- Closes half of a drone's underside, so that hands and grass stay away from a live power board. Two identical pieces make the whole; 50 a year.
- Datum: the drone's centre, with the seam between the halves along y.
- Eight posts hang at radius 102 mm, at 22.5° and every 45° on. Their ends have M3 threads and lie 18 mm below the centre plate.
- Live 22 V sockets reach 14.8 mm below that plate.
- Two landing-gear hangers pass down through each half: x 21 to 45 mm, y ±62 mm, 6 mm thick along y. They stay on the drone.
- Four 5.5 mm power leads rise at x 0, y ±5.6 and ±11.4 mm.
- It must come off for service without removing landing gear or leads.
- Outdoors; it carries only its own weight and knocks.

The sockets end only 3.2 mm above this panel, so it should insulate: a metal sheet pushed up by a stone could short them. 1.5 mm ABS is light and is routed flat, with no mould; a 2 mm cutter makes the 1 mm corners of the hanger notches. It should not be laser-cut, as ABS melts at the edge and gives off toxic fumes, hydrogen cyanide among them.

The hangers and leads stay put, so closed holes would trap the panel. Every opening for them therefore runs out to the seam, and the half slides off sideways once its four screws are out. The hanger notches are 8 mm wide for 6 mm plates and end at x 46 mm, 1 mm beyond the hanger. The lead notch reaches 6 mm from the seam line and 18 mm each way along it, which leaves more than 3 mm round the leads.

The outer radius is 107 mm, with 3.3 mm of sheet outside the 3.4 mm screw holes. The halves stand 0.4 mm apart, so cutting tolerance cannot make them overlap.

The part in CadQuery (millimetres):

```python
"""Belly panel. One of two halves. Its notches are open to the seam, so that it slides out sideways past the rail hangers and the pack leads."""

import math
import cadquery as cq

ARMS = 8
ARM_PITCH = 360 / ARMS
M3_CLEAR = 3.4
BELLY_POST_R = 102
BELLY_D = 214
BELLY_T = 1.5
BELLY_SEAM, LEAD_NOTCH = 0.4, (12, 36)
RAIL_X = 33
HANGER_Y = 62
HANGER_W = 24
GEAR_T = 6


def polar(radius, angle):
    return radius * math.cos(math.radians(angle)), radius * math.sin(math.radians(angle))


BELLY_POSTS = [polar(BELLY_POST_R, ARM_PITCH * (k + 0.5)) for k in range(ARMS)]

other_half = (
    cq.Workplane("XY")
    .center(BELLY_SEAM / 2 - BELLY_D / 2, 0)
    .rect(BELLY_D, BELLY_D + 2)
    .extrude(BELLY_T)
)
posts = cq.Workplane("XY").pushPoints(BELLY_POSTS).circle(M3_CLEAR / 2).extrude(BELLY_T)
hanger_notch = (
    cq.Workplane("XY")
    .rect(2 * RAIL_X + HANGER_W + 2, GEAR_T + 2)
    .extrude(BELLY_T)
    .edges("|Z")
    .fillet(1)
)
lead_notch = cq.Workplane("XY").rect(*LEAD_NOTCH).extrude(BELLY_T).edges("|Z").fillet(5)

panel = (
    cq.Workplane("XY")
    .circle(BELLY_D / 2)
    .extrude(BELLY_T)
    .cut(other_half)
    .cut(posts)
    .cut(hanger_notch.translate((0, HANGER_Y, 0)))
    .cut(hanger_notch.translate((0, -HANGER_Y, 0)))
    .cut(lead_notch)
)

result = panel
```
